This is the bar on which one panel of a sliding glass wall rolls, outdoors, in grit and rain. It stands in a groove along a floor rail; the groove's floor is 14 mm above the ground and its rim 20 mm, and the groove will be cut to suit the bar. The wheels have grooves of 2.3 mm radius, 2.5 mm deep, and run with their treads 24.5 mm above the ground. Nothing above the rim may reach more than 3 mm from the bar's centreline, because a towing arm passes there. Each wheel presses with up to 225 N, and 90 N sideways in wind. At one place the bar bridges a 24 mm drain. It lies between posts 3,160 mm apart and must lift out by hand. The yearly need is 20,000.

The wheel decides the head: a radius of 2.2 mm sits in the 2.3 mm groove and centres itself. The two given levels make the bar 10.5 mm high.

Below the head it tapers from 4.4 to 3.8 mm at the foot, so it drops into its groove and lifts out without jamming. A solid section of this size needs no support over the drain: 225 N in the middle of 24 mm is 1,350 Nmm, or about 20 MPa.

It is extruded in 6063. The extruder anodises the bars in full lengths, and they are then only sawn. Paint would wear off under the wheels.

The bar is sawn to 3,155 mm, held to 1 mm either way. At 3,160 mm, the whole distance between the posts, it would have no end play for laying in or lifting out, and warming by 40 K lengthens it by 3 mm. The shorter bar has 4 to 6 mm of play, of which at least 1 mm is left when it is that warm.

CAD program (FreeCAD, mm):

```python
"""Running rail, centred along x. Heights count from its foot, which lies on the groove's floor, 14 mm above the ground."""

import math

import FreeCAD as App
import Part
from FreeCAD import Vector

LENGTH = 3155  # 5 less than between the posts: end play for laying in, lifting out and warming
RUNNER_R = 2.2
RUNNER_FOOT = 3.8
RUNNER_H = 10.5

# The flanks lean out to the full width at the centre of the round head,
# so they meet its arc slightly below that centre.
lean = math.atan2(RUNNER_R - RUNNER_FOOT / 2, RUNNER_H - RUNNER_R)
head_u = RUNNER_R * math.cos(2 * lean)
head_v = RUNNER_H - RUNNER_R - RUNNER_R * math.sin(2 * lean)

x = -LENGTH / 2
foot_right = Vector(x, RUNNER_FOOT / 2, 0)
head_right = Vector(x, head_u, head_v)
top = Vector(x, 0, RUNNER_H)
head_left = Vector(x, -head_u, head_v)
foot_left = Vector(x, -RUNNER_FOOT / 2, 0)

profile = Part.Wire([
    Part.LineSegment(foot_right, head_right).toShape(),
    Part.Arc(head_right, top, head_left).toShape(),
    Part.LineSegment(head_left, foot_left).toShape(),
    Part.LineSegment(foot_left, foot_right).toShape(),
])

result = Part.Face(profile).extrude(Vector(LENGTH, 0, 0))
Part.show(result)
```
